This closes the cable end of a silver electrode that measures seabed voltages. A porous plastic tube, 35 mm outside and 31 mm inside, fits on one end. An underwater connector enters the other: its M10 thread is 14 mm long, and beyond it a 2.5 mm contact runs on for 12 mm, with an 11 × 0.5 mm silver strip soldered to it. The connector end also sits in a 35.5 mm recess, 6 mm deep. Seawater at 61.3 MPa must never reach the solder joint, and no other metal may touch the electrolyte. We make 32 a year.

An air space would be crushed at 61.3 MPa, so the joint is buried in solid resin and the head is shaped as its mould. PVC insulates, takes an epoxy bond well and turns easily from bar.

The connector's 10 mm bore is 14 mm deep, the length of its thread. Behind it the bore opens to 20 mm and runs to the far end. The contact ends 26 mm from the outer face and the resin goes on to 46 mm, so 20 mm of epoxy covers the joint's end, with room round the 11 mm strip.

The body is 35 mm in diameter, flush with the porous tube and 0.5 mm under the recess. A spigot 6 mm long and 31.1 mm in diameter presses into the tube with 0.1 mm of interference. Small chamfers lead both ends in.

The model, in CadQuery:

```python
"""Electrode head."""

import cadquery as cq

EDGE = 0.5  # broken edges and lead-ins
ELECTRODE_D = 35
SLEEVE_BORE = 31
SPIGOT_L = 6
SPIGOT_D = SLEEVE_BORE + 0.1  # knurled, and pressed into the sleeve
HEAD_L = 40
POT_D = 20
POT_FROM = 14

head = cq.Workplane("XY").circle(ELECTRODE_D / 2).extrude(HEAD_L).faces("<Z").chamfer(EDGE)
spigot = (
    cq.Workplane("XY", origin=(0, 0, HEAD_L))
    .circle(SPIGOT_D / 2)
    .extrude(SPIGOT_L)
    .faces(">Z")
    .chamfer(EDGE)
)

result = (
    head.union(spigot)
    .cut(cq.Workplane("XY").circle(10 / 2).extrude(POT_FROM))
    .cut(
        cq.Workplane("XY", origin=(0, 0, POT_FROM))
        .circle(POT_D / 2)
        .extrude(HEAD_L + SPIGOT_L - POT_FROM)
    )
)
```
